A spur gear on a cart's axle hangs close to a wet, gritty floor. Keep grit and feet off it from below, without collecting water.

Datum: the axle's centre, and the gear's inner face. The gear is 245 over its teeth, which are 60 wide; beyond them a hub of 160 diameter runs on for another 30. The axle is 110 thick inward of the gear and 100 outward of the hub. Nothing may hang lower than 135 under the axle.

In front, 220 from the axle, is the edge of a 20 thick bed plate, whose mid-thickness is 75 below the axle. Shims between the axle's bearings and the frame, picked for each cart, can make that 72 to 77.5. It offers two M8 threads, 22 and 72 outward from the gear's inner face. A tongue of the same plate runs past the gear, 8 inward from that face.

Behind the axle, a separate sheet cover will be welded to this part and go on upward round the teeth. It must come off for service. 20 a year.

There are only 12.5 between the teeth and the lowest level allowed, so the shield has to be thin and sit close. I use a tray folded from 3 mm S235 sheet. Its underside is 130 below the axle, which leaves 4.5 under the teeth and 5 above the limit. The thickest shims take 3 of the first and the thinnest 2.5 of the second, so at least 1.5 and 2.5 remain.

It is 108 wide outside. Inside, that gives 4 beside the gear and 8 beyond the hub, while the inner wall passes the bed's tongue with 1 to spare.

The length is 360, from the bed's edge to 140 behind the axle. At the top of the 70 high walls the gear reaches 107 back, so 30 stays free there. The side walls pass under the axle with 5 to spare, or 2 with the thickest shims.

Two 9 mm holes in the front wall take the M8 screws into the bed's edge, so the shield comes off downward once the guard over the gear is off and the cart is lifted. The round reliefs that the folds need at the corners are left open as drains.

Both front corners are welded from the reliefs up to the top, so that the side walls hold the front wall; the reliefs stay open. The tray hangs by that wall, and tray and rear cover weigh 3.7 kg and load it with 9 N m. If only the bottom fold joined it to the rest, this would bend the 100 x 3 section by 0.45 degrees over the 42 between bed and fold, and the rear end, 360 away, would sag by at least 2.8. With the thinnest shims that is 0.3 below the limit. With the corners welded, each side takes half the load, which twists the 26 of wall between weld and screw, a 64 x 3 section, by 0.15 degrees. The rear end then sags by about 0.9, and 1.6 remain above the limit.

The front wall is held square while it is welded. The welds are ground flush outside, since the wall lies against the bed's edge and the tongue is only 1 away.

The part in FreeCAD (millimetres):

```python
"""Gear shield."""

import math
import FreeCAD as App
import Part
from FreeCAD import Vector

SHEET = 3
SHEET_R = 3
RELIEF = 3
WEB_Z = (110, 590)
PLATE_T = 20
BED_TOP = WEB_Z[0] + PLATE_T
SHIELD_Z = 65
SHIELD_W = 108
SHIELD_L = 360
SHIELD_H = 70
SHIELD_SCREW = 25
CLEAR = {4: 4.5, 5: 5.5, 6: 6.6, 8: 9, 10: 11, 12: 13.5, 16: 17.5, 20: 22}  # ISO 273, medium
Y = Vector(0, 1, 0)
Z = Vector(0, 0, 1)
BOTH = (1, -1)


def oblong(length, width):
    return [(-length / 2, -width / 2), (length / 2, -width / 2), (length / 2, width / 2), (-length / 2, width / 2)]


def pan_layout(outline, plain=None):
    """A pan's flat floor, its relieved corners, and for each wall: its root's two ends, and how far bend and wall stop short of each."""
    points, count = [Vector(x, y, 0) for x, y in outline], len(outline)
    ways = [(points[(k + 1) % count] - points[k]).normalize() for k in range(count)]
    inset = [0 if k == plain else SHEET + SHEET_R for k in range(count)]
    floor = [points[k] + (ways[k] * inset[k - 1] - ways[k - 1] * inset[k]) * (1 / ways[k - 1].cross(ways[k]).z) for k in range(count)]
    closed = [bool(inset[k] and inset[k - 1]) for k in range(count)]
    short = [(RELIEF, 0.3 - SHEET_R * math.tan(ways[k].getAngle(ways[k - 1]) / 2)) if closed[k] else (0, 0) for k in range(count)]
    walls = [(floor[k], floor[(k + 1) % count], short[k], short[(k + 1) % count]) for k in range(count) if inset[k]]
    return floor, [p for p, c in zip(floor, closed) if c], walls


def pan(outline, height, plain=None):
    """A pan of cover sheet: walls folded up from every edge but the plain one, with round reliefs at the corners."""
    floor, corners, walls = pan_layout(outline, plain)
    base = Part.Face(Part.makePolygon(floor + [floor[0]])).extrude(Z * SHEET)
    base = base.cut([Part.makeCylinder(RELIEF, SHEET, p) for p in corners])
    outer = SHEET + SHEET_R
    diagonal = math.sqrt(0.5)
    folds = []
    for a, b, short_a, short_b in walls:
        way = (b - a).normalize()
        out = way.cross(Z)

        start = a + way * short_a[0]
        centre = start + Z * outer
        outside = Part.Arc(start, centre + (out - Z) * (outer * diagonal), centre + out * outer)
        inside = Part.Arc(centre + out * SHEET_R, centre + (out - Z) * (SHEET_R * diagonal), start + Z * SHEET)
        bend = Part.Wire([
            outside.toShape(),
            Part.LineSegment(centre + out * outer, centre + out * SHEET_R).toShape(),
            inside.toShape(),
            Part.LineSegment(start + Z * SHEET, start).toShape(),
        ])
        folds.append(Part.Face(bend).extrude(way * ((b - a).Length - short_a[0] - short_b[0])))

        start = a + way * short_a[1]
        corner = start + out * SHEET_R + Z * outer
        top = start + out * SHEET_R + Z * height
        wall = Part.makePolygon([corner, corner + out * SHEET, top + out * SHEET, top, corner])
        folds.append(Part.Face(wall).extrude(way * ((b - a).Length - short_a[1] - short_b[1])))
    return base.fuse(folds).removeSplitter()


def make_gear_shield():
    """Keeps grit and feet off the gear from below, and drains at its corners.

    The origin is the middle of the underside: 130 below the axle, 40 in front of it, and 47 outward from the gear's inner face.
    x runs outward, y to the rear and z up. WEB_Z, BED_TOP and SHIELD_Z are heights over a level 195 below the axle.
    """
    # Both front corners are welded from the reliefs up to the top, and ground flush outside; the reliefs stay open
    shield = pan(oblong(SHIELD_W, SHIELD_L), SHIELD_H)
    screw_z = BED_TOP - PLATE_T / 2 - SHIELD_Z
    holes = [Part.makeCylinder(CLEAR[8] / 2, SHEET, Vector(side * SHIELD_SCREW, -SHIELD_L / 2, screw_z), Y) for side in BOTH]
    return shield.cut(holes)


result = make_gear_shield()
Part.show(result)
```
